- Holds one handle pivot on the side of a pool robot; one design for both sides. 24,000 a year.
- Datum: the mounting plane; y along travel from the middle, z above the floor, mm.
- Four 4.2 screws from outside at y ±62, z 131 and y ±98, z 121.
- The pivot pin slides along y by 28 each way at z 186. Its key is 11 long, 6.3 high and 4.5 deep; its foot bears 5.5 outside the datum.
- The handle puts 100 N upward on the pin, 15.2 outside the datum.
- Behind the slot sits a nut guide, held by 3.5 screws at y ±43, z 186.
- Below: the chassis's fender, radius 118 about z 17; a side cover of the same radius begins 8 outside the datum. Above: the hood's opening, radius 165 about z 39; the hood's inner face lies 4.1 outside the datum at that edge and curves in to 3.2 at radius 168.4.
- A 12 mm cable sleeve passes at y −19, z 148.7.
- Sun and chlorinated water.

The plate fills the arch between cover and hood, so I make it a flat moulding in ASA, which stands the sun. It is 3 mm thick. Its upper edge has a radius of 168.4 mm and passes 3.4 mm behind the hood's edge, where only 0.2 mm is left between plate and hood; the lower edge clears the fender by 0.3 mm.

The slot is 67.2 × 6.5 mm at its outer face. The pin's 11 mm key then moves 28 mm each way and cannot turn. Round the slot the plate thickens to 5.5 mm, which gives the pin's foot a raised rim and the key its full depth. The lift goes from key to slot edge. But it acts about 12 mm outside the key's middle, and this 1.2 N m tips the pin over the rim's half width of 7 mm, so the clamping thread must hold about 170 N.

Pads thicken the plate to 4.2 mm at the four main screws. A notch, open to the lower edge, lets the plate drop over the cable sleeve. All features open along one direction, so the tool needs no slides.

CAD program (CadQuery, mm):

```python
"""Pivot plate. The dark arch under the hood's edge, with the handle's slot.

x here is the brief's y, and y is its height above the floor; z points outward, and z = 0 is the inner face, on the mounting plane.
"""

import cadquery as cq

STOUT = 3
FINE = 0.6
PLAY = 0.3
FAR = 500  # reach of a cut that goes right through
BIG = dict(d=4.2, pilot=3.3, clear=4.6, boss=8.4, pocket=8.6)
MID = dict(d=3.5, pilot=2.7, clear=3.9, boss=7.5, pocket=7.4)
DECK_Z = 143
HUMP_R = 118
HUMP_Z = 17
HOOD_Z = 39
PIVOT_Z, SLOT_TRAVEL, SLOT_W, SLOT_RIM = 186, 28, 6.3, 14
PLATE_X, PLATE_R, PLATE_Y, PLATE_LOW_Z, RIM_X = 152, 168.4, 128, 114, 157.5
PLATE_SCREWS = [(s * y, z) for y, z in ((62, 131), (98, 121)) for s in (1, -1)]
PLATE_PAD = 4.2  # the plate's thickness under those screws
BACKER_Y = 43
KEY_L = 11
KEY_R = 1.5
CABLE_Y = -19
CLAMP_GAP = 11.4
SLEEVE_D = 12


def pad(length, width, z0, z1, radius, draft=FINE):
    """A rib, pad or pocket: length by width at z0, narrowing toward z1."""
    outline = cq.Sketch().rect(length, width).vertices().fillet(radius)
    plane = cq.Plane(origin=(0, PIVOT_Z, z0), xDir=(1, 0, 0), normal=(0, 0, z1 - z0))
    return cq.Workplane(plane).placeSketch(outline).extrude(abs(z1 - z0), taper=draft)


CABLE_Z = DECK_Z + CLAMP_GAP / 2
BACKER_SCREWS = [(BACKER_Y, PIVOT_Z), (-BACKER_Y, PIVOT_Z)]

half = [(PLATE_Y - 22, PLATE_LOW_Z), (PLATE_Y, DECK_Z - STOUT), (PLATE_Y, FAR)]
plate = (
    cq.Workplane("XY")
    .polyline(half + [(-y, z) for y, z in reversed(half)])
    .close()
    .extrude(STOUT)
    .intersect(cq.Workplane("XY").center(0, HOOD_Z).circle(PLATE_R).extrude(STOUT))
    .cut(cq.Workplane("XY").center(0, HUMP_Z).circle(HUMP_R + PLAY).extrude(STOUT))
    .cut(
        cq.Workplane("XY")
        .center(CABLE_Y, CABLE_Z - 10)
        .slot2D(20 + SLEEVE_D + 0.3, SLEEVE_D + 0.3, 90)
        .extrude(STOUT)
    )
)

# pads under the plate's screws
top = cq.Workplane("XY", origin=(0, 0, STOUT))
plate = plate.union(
    top.pushPoints(PLATE_SCREWS)
    .circle((BIG["pocket"] + 0.4) / 2)
    .extrude(PLATE_PAD - STOUT, taper=5)
).cut(cq.Workplane("XY").pushPoints(PLATE_SCREWS).circle(BIG["clear"] / 2).extrude(PLATE_PAD))

# the handle's slot and its rim
plate = plate.union(
    pad(2 * SLOT_TRAVEL + SLOT_RIM, SLOT_RIM, STOUT, RIM_X - PLATE_X, SLOT_RIM / 2 - 0.5, draft=3)
).cut(pad(2 * SLOT_TRAVEL + KEY_L + 0.2, SLOT_W + 0.2, RIM_X - PLATE_X, 0, KEY_R))

# collars round the backer's screws
plate = (
    plate.union(
        top.pushPoints(BACKER_SCREWS).circle((MID["pocket"] + 3.6) / 2).extrude(2, taper=FINE)
    )
    .cut(top.pushPoints(BACKER_SCREWS).circle(MID["pocket"] / 2).extrude(STOUT))
    .cut(cq.Workplane("XY").pushPoints(BACKER_SCREWS).circle(MID["clear"] / 2).extrude(2 * STOUT))
)

result = plate
```
